Every truck must show its maker, type, serial number, year, mass, rated load, load centre and voltage where a technician beside it can read them. Allow ten lines of 4 mm characters.

The place is a painted steel face, flat but sloping, on the side of the heel tower. It is 170 wide. Measured up the slope from the fold at its foot, it is flat from 5 mm, and a stop button's yellow disc begins at 252. The plate's centre goes 103 up and 94 from the heel edge. Pallets and gloves brush past, and the face gets wiped down. 200 a year.

Ten lines at 8 mm pitch fill 80 mm, so a plate 100 high and 76 wide holds them with a margin. On the face it leaves at least 38 mm to either edge and stays well below the stop button's disc.

I take 1 mm aluminium 5052-H32, which doesn't rust where the paint gets scratched, and paint it as a ground for the lettering. It is laser cut, so a small series needs no die.

The corners are rounded to 5 mm so that gloves and cloths don't catch. There are no holes: the face is flat, so the plate can be stuck on over its whole back, and the tower side needs no drilling.

The part in build123d (millimetres):

```python
"""Rating plate. The origin is the centre of its back; x runs away from the heel edge, y up the slope and z out of the face."""

import math
from build123d import *

PLAN = Plane.XY
RATING_T = 1


def path(corners, closed=False):
    """Lines through corners (u, v), each rounded by its third number."""
    ends, edges = [], []
    for k, corner in enumerate(corners):
        p, r = Vector(*corner[:2]), corner[2] if len(corner) > 2 else 0
        if not r:
            ends.append((p, None, p))
            continue
        a, b = ((Vector(*corners[j % len(corners)][:2]) - p).normalized() for j in (k - 1, k + 1))
        half = math.radians(a.get_angle(b)) / 2
        ends.append((p + a * r / math.tan(half), p + (a + b).normalized() * (r / math.sin(half) - r), p + b * r / math.tan(half)))
    for k, (start, middle, end) in enumerate(ends):
        if middle is not None:
            edges.append(Edge.make_three_point_arc(start, middle, end))
        if (closed or k + 1 < len(ends)) and (ends[(k + 1) % len(ends)][0] - end).length > 1e-6:
            edges.append(Edge.make_line(end, ends[(k + 1) % len(ends)][0]))
    return Wire(edges)


def outline(*corners):
    return Face(path(corners, True))


def rectangle(u0, u1, v0, v1, r=0):
    return outline((u0, v0, r), (u1, v0, r), (u1, v1, r), (u0, v1, r))


def prism(face, plane, start, end, mode=Mode.ADD):
    """Extrudes a sketch on Plane.XY, XZ or YZ from start to end along z, y or x."""
    way = Vector(*map(abs, plane.z_dir))
    extrude(Pos(way * start) * (plane * face), amount=end - start, dir=way, mode=mode)


def block(x0, x1, y0, y1, z0, z1, r=0, mode=Mode.ADD):
    prism(rectangle(x0, x1, y0, y1, r), PLAN, z0, z1, mode)


with BuildPart() as plate:
    block(-38, 38, -50, 50, 0, RATING_T, 5)

result = plate.part
```
